- Job: rear bearing of a pencil's drive tube, and the half of the coupling that stays when the cap is pulled off.
- Datum: the step on the tube where its outside grows from 5.5 to 6 mm, within 0.25 mm. The piece is fixed to the tube here, on a straight knurl behind the step, whose crests stand 0.05 mm a side above the 6 mm.
- Bearing: barrel bore, 7.15 mm at z = −0.6, widening to 7.3 mm at the barrel's end, z = 7.
- Cap: four springy fingers. Each has a catch on a 6.9 mm circle at z = 7.8 to 8.1, then a V-shaped tooth, 15 degrees wide, reaching in to 6.95 mm until z = 10.6. The bore between the teeth is 7.4 mm.
- The cap must click on in any of many positions, pull off rearward at 4 to 15 N, and slip round without damage at up to 65 N mm.
- Make 100,000 a year.

Teeth that match a 15 degree V mean 24 serrations, and drawn serrated rod supplies them ready made. The bush is turned from such rod in brass C360, and the teeth stay only on the head.

The journal is 7 mm across and 9 mm long, with 0.15 to 0.3 mm of play in the barrel. It ends at z = 8.4, just behind the catch.

The head runs from 7.05 mm at the roots to 7.55 mm at the crests, so each catch must spring out about 0.33 mm to pass. Ramps 0.5 mm long at both ends let the cap slide on and off.

The 5.97 mm bore presses on the tube. A lip of 5.6 mm bore at the front bears against the tube's step, so pulling the cap off loads a shoulder and not the press fit. The wall under the journal is 0.5 mm.

The part in FreeCAD (millimetres):

```python
"""Drive bush. Its front end is on z = 0 here, so the brief's datum, the tube's step, is at z = 0.6."""

import math

import FreeCAD as App
import Part
from FreeCAD import Vector

EDGE, PLAY = 0.15, 0.1  # edge break; clearance of a running or slip fit
TIGHT_KNURLED = 0.03
TUBE_D = 6
NECK_D = 5.5
STEP_L = 0.25
JOURNAL_D, JOURNAL_L, LIP_D, LIP_L = 7, 9, NECK_D + PLAY, 0.6
TEETH, TOOTH_ROOT_D, CREST_D, CREST_L, RAMP_L = 24, 7.05, 7.55, 1.6, 0.6
HEAD_L = CREST_L + 2 * RAMP_L


def half_section(*points):
    """A sketch to revolve, from (diameter, z) points."""
    corners = [Vector(d / 2, 0, z) for d, z in points]
    return Part.Face(Part.makePolygon(corners + corners[:1]))


def serration(teeth, root_d, crest_d):
    """The corners of a serrated outline, with a root on X."""
    corners = []
    for k in range(2 * teeth):
        r, a = (crest_d if k % 2 else root_d) / 2, math.pi * k / teeth
        corners.append(Vector(r * math.cos(a), r * math.sin(a), 0))
    return corners


length, bore, head_d = JOURNAL_L + HEAD_L, TUBE_D - TIGHT_KNURLED, CREST_D + PLAY
outline = serration(TEETH, TOOTH_ROOT_D, CREST_D)
teeth = Part.Face(Part.makePolygon(outline + outline[:1])).extrude(Vector(0, 0, length))
bush = (
    half_section((JOURNAL_D - 2 * EDGE, 0), (JOURNAL_D, EDGE), (JOURNAL_D, JOURNAL_L), (head_d, JOURNAL_L + RAMP_L), (head_d, length - RAMP_L),
                 (JOURNAL_D, length), (bore + 2 * EDGE, length), (bore, length - EDGE), (bore, LIP_L + STEP_L), (LIP_D, LIP_L), (LIP_D, 0))
    .revolve(Vector(0, 0, 0), Vector(0, 0, 1), 360)
    .common(teeth)
)

result = bush
Part.show(result)
```
